A small drone's canopy has a long opening in its roof, and this panel fills it and keeps the power button in. Measure y aft and z up from the ground; the button's axis is at y = -10.5 on the centreline. The opening runs from y = -21.45 to the canopy's open back end at y = 56. It is 22.3 mm wide in front, with a bowed front edge, and 20.2 behind. Three cross straps lie 1.05 mm below the roof's crowned surface, which is about 58.4 mm high at the button and falls to 54.6 at the back. Ahead of the opening the roof rises above that surface, by 0.26 mm at the opening's front edge. On each side, ledges centred at y = -1 and 34 have their undersides at z = 51.6, 0.2 mm outside the opening's edge, with a stop 2.15 mm aft of each centre. Plugs below reach z = 49.5. The button is 9.4 mm across, on an 11.4 mm flange that rests at z = 56. We need 200,000 a year.

The panel has to locate itself in an opening with no back edge and hold a loose button, so I mould it in ABS with its hooks in one piece. It follows the roof's curve, 1.15 mm thick, and stands 0.15 mm proud, with a 0.15 mm gap round it. Only its front edge lies lower than its surroundings, by 0.26 - 0.15 = 0.11 mm, because the roof is raised there.

Four hooks, 4 mm wide and about 1 mm thick, catch 0.45 mm under the ledges. Their rear faces meet the stops, which keep the panel from sliding aft. The hooks end at z = 50.1, above the plugs. The rear pair is only some 4 mm long and has to bend 0.65 mm to pass the opening's edge, a strain of about 1.5 x 1 x 0.65/4² = 6%. That is high for ABS, so the panel is snapped in only once, and the first mouldings must show that the hooks survive it.

A 9.8 mm hole guides the button. The collar round it ends at z = 56.4, which traps the flange but leaves 0.4 mm, so the panel can't hold the switch down. There are also a shallow crescent behind the button and two slots near the tail.

The part in build123d (millimetres):

```python
"""Top panel."""

import math
from functools import cache
from build123d import *

SIDES = (1, -1)
ADD, CUT, KEEP = Mode.ADD, Mode.SUBTRACT, Mode.INTERSECT
ON_END = (Align.CENTER, Align.CENTER, Align.MIN)
FAR = 200
WALL = 1.0
DRAFT = 1.0  # degrees, on faces that show
CORE_DRAFT = 0.6  # degrees, inside
FIT = 0.15  # round a cover or plate in its opening
CANOPY_END = 56
ROOF = [(-78, 51.4, 16.2, 50.4, 27, 46.4), (-66, 53.0, 16.2, 52.0, 27, 47.6), (-54, 54.4, 16.2, 53.3, 27.3, 48.4),
        (-42, 55.7, 16.2, 54.4, 27.6, 49.3), (-30, 57.0, 16.2, 55.3, 27.8, 49.9), (-18, 58.0, 16.1, 56.1, 27.3, 50.0),
        (-6, 58.5, 16.0, 56.6, 24.0, 49.8), (6, 58.5, 16.0, 56.7, 20.6, 49.5), (18, 58.1, 16.0, 56.5, 19.5, 49.2),
        (30, 57.3, 15.9, 55.9, 19.2, 48.9), (42, 56.3, 15.8, 55.2, 19.0, 48.6), (54, 55.0, 15.7, 54.2, 18.7, 48.2),
        (66, 52.8, 15.5, 52.1, 18.4, 46.8), (78, 49.0, 15.3, 48.4, 18.1, 43.8)]
PANEL_BOW, PANEL = (4.5, -21.3, 25), [(11, -19.8, 2.5), (9.9, CANOPY_END, 1.5)]
PANEL_PROUD = 0.15
PANEL_HOOKS, HOOK_Z, HOOK_W, BARB = (-1, 34), 51.6, 4, 0.45
PANEL_SLOT_X, PANEL_SLOT_Y, PANEL_SLOT = 2.9, 46.3, (10.5, 1.7)
BUTTON_Y, BUTTON_D, BUTTON_TOP, BUTTON_COLLAR = -10.5, 9.4, 59.1, 56.4


def tan(angle):
    return math.tan(math.radians(angle))


def height(line, u):
    """The height of a polyline at u; level beyond its ends."""
    u = min(max(u, line[0][0]), line[-1][0])
    return next(a[1] + (b[1] - a[1]) * (u - a[0]) / (b[0] - a[0]) for a, b in zip(line, line[1:]) if u <= b[0])


def both_sides(half):
    return list(half) + [(-p[0], *p[1:]) for p in reversed(half)]


def rect(u0, u1, v0, v1, r=0):
    return [(u0, v0, r), (u1, v0, r), (u1, v1, r), (u0, v1, r)]


def centred(w, h, r=0, at=(0, 0)):
    return rect(at[0] - w / 2, at[0] + w / 2, at[1] - h / 2, at[1] + h / 2, r)


def grown(points, grow):
    """The corners (u, v) or (u, v, radius) of an outline, moved outward by grow."""
    at = [Vector(p[0], p[1]) for p in points]
    turn = math.copysign(1, sum(a.cross(b).Z for a, b in zip(at, at[1:] + at[:1])))
    out = []
    for k, p in enumerate(points):
        a, b = (at[k] - at[k - 1]).normalized(), (at[(k + 1) % len(at)] - at[k]).normalized()
        to = at[k] + Vector(a.Y + b.Y, -a.X - b.X) * (turn * grow / (1 + a.dot(b)))
        r = p[2] if len(p) > 2 else 0
        out.append((to.X, to.Y, r and max(r + grow * math.copysign(1, a.cross(b).Z * turn), 0.2)))
    return out


def outline(points, plane=Plane.XY, grow=0.0):
    corners = grown(points, grow)
    with BuildSketch(plane) as sketch:
        Polygon(*[c[:2] for c in corners], align=None)
        for u, v, r in corners:
            if r:
                fillet(sketch.vertices().sort_by_distance((u, v, 0))[0], r)
    return sketch.sketch


def tapered(points, z0, z1, draft=DRAFT, grow=0.0, plane=Plane.XY, mode=ADD):
    """A drafted extrusion: the outline lies at z0 and shrinks toward z1."""
    start = outline(points, plane.offset(z0), grow)
    if not draft:
        return extrude(start, amount=abs(z1 - z0), dir=plane.z_dir * math.copysign(1, z1 - z0), mode=mode)
    return loft([start, outline(points, plane.offset(z1), grow - abs(z1 - z0) * tan(draft))], ruled=True, mode=mode)


def block(points, z0, z1, plane=Plane.XY, mode=ADD):
    return tapered(points, z0, z1, 0, plane=plane, mode=mode)


def through(points, plane=Plane.YZ, mode=CUT):
    """A side profile, extruded right through."""
    return block(points, -FAR, FAR, plane, mode)


def peg(at, d, z0, z1, draft=CORE_DRAFT, plane=Plane.XY, mode=ADD):
    """A round boss or hole: d across at z0, shrinking toward z1."""
    length = abs(z1 - z0)
    with Locations(Plane(plane.from_local_coords((*at, z0)), plane.x_dir, plane.z_dir * math.copysign(1, z1 - z0))):
        if draft:
            return Cone(d / 2, d / 2 - length * tan(draft), length, align=ON_END, mode=mode)
        return Cylinder(d / 2, length, align=ON_END, mode=mode)


def hole(at, d, z0, z1, plane=Plane.XY):
    return peg(at, d, z0, z1, 0, plane, CUT)


def lead_in(at, d, z, way, size=0.3, plane=Plane.XY):
    """A chamfer at the mouth of a hole that runs from z in the direction `way`."""
    peg(at, d + 2 * size, z, z + way * (size + 0.1), 45, plane, CUT)


def slot(at, length, width, z0, z1, turn=0, plane=Plane.XY, mode=CUT):
    with BuildSketch(plane.offset(z0)) as section:
        with Locations(at):
            SlotOverall(length, width, rotation=turn)
    return extrude(section.sketch, amount=z1 - z0, mode=mode)


def panel_edge(y):
    return height([(p[1], p[0]) for p in PANEL], y)


@cache
def roof(sink=0.0):
    """All that lies under the canopy's crowned top and its two facets, lowered by sink."""
    sections = []
    for y, top, xc, zc, xs, zs in ROOF:
        edge = (xs + (xs - xc) * 0.45, zs + (zs - zc) * 0.45)
        (_, crease, edge, foot) = [p[:2] for p in grown(both_sides([(0.01, top), (xc, zc), edge, (edge[0], 24)]), -sink)[:4]]
        left = lambda p: (-p[0], p[1])
        with BuildSketch(Plane.XZ.offset(-y)) as section:
            with BuildLine():
                ThreePointArc(left(crease), (0, top - sink), crease)
                Polyline(crease, edge, foot, left(foot), left(edge), left(crease))
            make_face()
        sections.append(section.sketch)
    with BuildPart() as solid:
        loft(sections)
    return solid.part


def roof_layer(points, top, bottom, grow=0.0, draft=0):
    """What lies within an outline between two depths under the roof; None leaves that side open."""
    with BuildPart() as layer:
        tapered(points, 44, 62, draft, grow)
        if top is not None:
            add(roof(top), mode=KEEP)
        if bottom is not None:
            add(roof(bottom), mode=CUT)
    return layer.part


def panel_hook(side, y):
    x, top, low, tip = panel_edge(y) + 0.04, height([r[:2] for r in ROOF], y) - 1.1, HOOK_Z - 1.5, panel_edge(y) + FIT + 0.2 + BARB
    profile = [(x - 1.05, top), (x - 0.92, low), (x + 0.06, low), (tip, HOOK_Z - 0.5), (tip, HOOK_Z - 0.05), (x + 0.06, HOOK_Z - 0.05), (x, top)]
    with BuildPart() as hook:
        tapered(centred(6, HOOK_W, at=(side * x, y)), top, low, CORE_DRAFT)
        through([(side * u, v) for u, v in profile], Plane.XZ, KEEP)
    return hook.part


@cache
def make_top_panel():
    with BuildPart() as panel:
        add(roof_layer(both_sides([PANEL_BOW, *PANEL]), -PANEL_PROUD, WALL))
        peg((0, BUTTON_Y), BUTTON_D + 2.6, BUTTON_COLLAR, BUTTON_COLLAR + 1.5, 0)
        for y in PANEL_HOOKS:
            for s in SIDES:
                add(panel_hook(s, y))
        hole((0, BUTTON_Y), BUTTON_D + 0.4, 50, 62)
        lead_in((0, BUTTON_Y), BUTTON_D + 0.4, BUTTON_COLLAR, 1)
        for s in SIDES:
            slot((s * PANEL_SLOT_X, PANEL_SLOT_Y), *PANEL_SLOT, 50, 62, 90)
        with BuildSketch(Plane.XY.offset(BUTTON_TOP - 0.9)):  # the crescent behind the button
            with Locations((0, BUTTON_Y + 3)):
                Circle(BUTTON_D / 2 - 0.1)
                Circle(BUTTON_D / 2 - 1, mode=CUT)
            with Locations((0, BUTTON_Y)):
                Circle(BUTTON_D / 2 + 0.9, mode=CUT)
        extrude(amount=2, mode=CUT)
    return panel.part


result = make_top_panel()
```
